- Carries a removable cleaning ring and lets suction air through. Datum: pad axis, glass at z = 0; mm.
- Drive spindle: 8.8 square lug, 1.4 corners, tip z 9.7, with a pilot for a 2.9 x 13 screw from below; washer 7 across.
- Bearing inner ring, 12 x 14.9, with its underside at z 15.5; this part must clamp it.
- Fixed hole round the hub: 18.6 across, z 13.5 to 15.5.
- Fixed base above: underside at z 13.5; its collar, radius 25.8 to 27.8, reaches down to z 11.3. Cloth below: up to z 4.
- Seal lip: rubs at radius 34 on a face at z 9.5.
- Cleaning ring: bore radius 50; ledge at z 5.2 from radius 45. Six spring fingers hook over an edge at z 10.5. Between them are six gaps, 6.6 wide, at 60 degree pitch.
- Loads: 1.8 N m, 2.4 peak, at 70 rpm; 61 N thrust from the ring.
- Air: 1.25 l/s, damp, with window cleaner.
- 200,000 a year.

Torque comes in at a small square and leaves at a 50 mm radius, with air passing between. A ribbed ABS moulding handles this in one piece.

The hub has a square socket. A round hub the size of the 14.6 mm nose would leave only 1.5 mm of wall at the socket's corners. I make it a rounded square of 16.2 mm, which leaves 3 mm there and still turns freely in the 18.6 mm hole. The nose clamps the bearing's inner ring when the screw is tightened.

Six ports lie between radius 11.5 and 25. The spokes between them carry ribs above and below, because the plate is only 2 mm thick. Outside the ports its upper face is smooth for the seal.

A foot rests all round on the ring's ledge and takes the thrust. Six dogs drop into the gaps and turn the ring: 1.8 N m / 51 mm is 35 N, about 6 N each. The spring fingers only have to hold.

The part in CadQuery (millimetres):

```python
"""Wheel. Its foot seats all round on the ring's ledge, inboard of the catches."""

import math
import cadquery as cq

DRAFT = 1.0
WALL = 2.0
CLEAR_D = 3.3
WASHER_D = 7
RING_BORE_R = 50
RING_LEDGE_R = 45
RING_LEDGE_Z = 5.2
DOG_W = 6
CATCHES = 6
CATCH_Z = 10.5
WHEEL_TOP, WHEEL_RIB_Z, WHEEL_SEAT_Z, HUB_D, LUG, LUG_R = 9.5, 4.5, 7.4, 14.6, 8.8, 1.4
HUB_SQUARE = 16.2
HUB_SQUARE_R = 6.4
HUB_SQUARE_TOP = 15.1
PORT_R, PORTS, SPOKE = (11.5, 25), 6, 4
FLOOR_Z = 15.5


def oblong(length, width, z, r=0, at=(0, 0), angle=0):
    sketch = cq.Sketch().rect(length, width)
    if r:
        sketch = sketch.vertices().fillet(r)
    return sketch.moved(cq.Location((at[0], at[1], z), (0, 0, 1), angle))


def sectors(r0, r1, count, spoke, z, height):
    """The openings that radial spokes leave in a ring."""
    ring = cq.Workplane(origin=(0, 0, z)).circle(r1).circle(r0).extrude(height)
    spokes = cq.Workplane(origin=(0, 0, z)).polarArray(r1 / 2 + 1, 0, 360, count).rect(r1 + 2, spoke).extrude(height)
    return ring.cut(spokes).edges("|Z").fillet(0.8)


def lean(height, draft=DRAFT):
    """What a wall of that height gains by its draft."""
    return abs(height) * math.tan(math.radians(draft))


def block(length, width, root, tip, at=(0, 0), angle=0, r=0):
    """A drafted rib, pad or pocket that measures length x width at its tip."""
    grow = lean(tip - root) * 0.7
    return (
        cq.Workplane()
        .placeSketch(
            oblong(length + 2 * grow, width + 2 * grow, root, r and r + grow, at, angle),
            oblong(length, width, tip, r, at, angle),
        )
        .loft(ruled=True)
    )


def heading(a, b):
    return math.degrees(math.atan2(b[1] - a[1], b[0] - a[0]))


def rib(a, b, thick, root, tip):
    return block(math.dist(a, b), thick, root, tip, ((a[0] + b[0]) / 2, (a[1] + b[1]) / 2), heading(a, b))


def polar(r, angle, centre=(0, 0)):
    return (centre[0] + r * math.cos(math.radians(angle)), centre[1] + r * math.sin(math.radians(angle)))


r, under, ledge, hub, well = RING_BORE_R - 0.12, WHEEL_TOP - WALL, RING_LEDGE_Z, HUB_D / 2, WASHER_D / 2 + 0.3
foot, rib_end = RING_LEDGE_R - 0.6, RING_LEDGE_R - 0.5

# half a section through the Z axis, from corners (r, z)
section = [
    (well + 0.1, WHEEL_RIB_Z),
    (well + 1.7, WHEEL_RIB_Z),
    (well + 1.8, under),
    (foot - 0.05, under),
    (foot, ledge),
    (foot + 2.1, ledge),
    (foot + 2.15, under),
    (r - 0.5, under),
    (r, under + 0.5),
    (r, CATCH_Z),
    (r - 1.4, CATCH_Z),
    (r - 1.45, WHEEL_TOP),
    (hub + 0.1, WHEEL_TOP),
    (hub, FLOOR_Z),
    (CLEAR_D / 2, FLOOR_Z),
    (CLEAR_D / 2, WHEEL_SEAT_Z),
    (well, WHEEL_SEAT_Z),
]
part = cq.Workplane("XZ").polyline(section).close().revolve(360, (0, 0, 0), (0, 1, 0))

# the square round the hub, with a fillet at its root
part = part.union(block(HUB_SQUARE, HUB_SQUARE, WHEEL_TOP, HUB_SQUARE_TOP, r=HUB_SQUARE_R))
part = (
    part.edges()
    .filter(
        lambda e: abs(e.Center().z - WHEEL_TOP) < 1e-4
        and hub < math.hypot(e.startPoint().x, e.startPoint().y) < PORT_R[0]
    )
    .fillet(0.8)
)

# the socket for the lug, flared at its mouth
socket = (
    cq.Workplane()
    .placeSketch(
        *[
            oblong(LUG + d, LUG + d, z, LUG_R - 0.1)
            for d, z in ((0.05, WHEEL_SEAT_Z + WALL), (0.15, FLOOR_Z - 0.5), (0.9, FLOOR_Z))
        ]
    )
    .loft(ruled=True)
)
part = part.cut(socket)
part = part.cut(sectors(*PORT_R, PORTS, SPOKE + 2.4, under, WALL))

for k in range(PORTS):  # a rib on each spoke, two under it, and one between the spokes
    angle = 360 / PORTS * k
    part = part.union(rib(polar(hub - 0.5, angle), polar(PORT_R[1] - 0.5, angle), 1.8, under + 0.5, WHEEL_TOP + 3))
    for side in (1, -1):
        start = polar(side * SPOKE / 2, angle + 90)
        part = part.union(rib(polar(well, angle, start), polar(rib_end, angle, start), 1.6, under + 0.5, WHEEL_RIB_Z))
    between = angle + 180 / PORTS
    part = part.union(rib(polar(PORT_R[1] + 2, between), polar(rib_end, between), 1.3, under + 0.5, WHEEL_RIB_Z))

# dogs that drive the ring
dog_r = r + 1.7
dog_x = math.sqrt(dog_r**2 - (DOG_W / 2) ** 2)
dog = (
    cq.Workplane(origin=(0, 0, under))
    .moveTo(r - 1, -DOG_W / 2)
    .lineTo(dog_x, -DOG_W / 2)
    .threePointArc((dog_r, 0), (dog_x, DOG_W / 2))
    .lineTo(r - 1, DOG_W / 2)
    .close()
    .extrude(WALL)
)
for k in range(CATCHES):
    part = part.union(dog.rotate((0, 0, 0), (0, 0, 1), 360 / CATCHES * k))

result = part
```
